- Covers the open underside of a nylon antenna housing on a drone.
- Datum: centre of the opening, x along it.
- Opening: 255 × 22 mm with square corners, 1.5 mm deep down to four posts.
- Posts: 7 mm in diameter at x = ±30 and ±120 on the centreline, each with a pilot hole for a 2.9 mm tapping screw.
- Boom socket: a solid block at x = ±10, from 3 mm ahead of the centreline to the opening's rear side, level with the ends of the posts.
- An antenna strip lies directly behind, so the cover must not screen radio waves.
- It should end flush with the housing and come off for service.
- Used outdoors from 0 to 40 °C.
- Yearly quantity: 40.

A flat strip is all this needs, and it must be an insulator. Black acetal sheet, 1.5 mm thick, fills the depth of the opening and ends flush.

Acetal expands with heat at nearly the same rate as the nylon housing, so the two stay matched along their length. That lets the gaps be small: the lid measures 254 × 21.4 mm, which leaves 0.5 mm at each end and 0.3 mm at each side.

It rests on the four posts and the boom socket, and the screws pass through 3.2 mm holes, loose enough for small errors in the printed posts. The laser cuts outline and holes together, and no edge needs further work. The gaps are not sealed, so the cover keeps out knocks and most spray, but not standing water.

The model, in OpenSCAD:

```openscad
// Bar lid.

$fn = 96;

WALL = 1.5;
BAR_L = 258;
BAR_SIDE = 25;
BAR_SCREWS = [for (x = [-120, -30, 30, 120]) [x, 0]];
TAPPING_CLEAR = 3.2;
eps = 0.01;

module bores(points, d, depth) {
    for (p = points)
        translate([p[0], p[1], -eps])
            cylinder(d = d, h = depth + 2 * eps);
}

difference() {
    translate([0, 0, WALL / 2])
        cube([BAR_L - 2 * WALL - 1, BAR_SIDE - 2 * WALL - 0.6, WALL], center = true);
    bores(BAR_SCREWS, TAPPING_CLEAR, WALL);
}
```
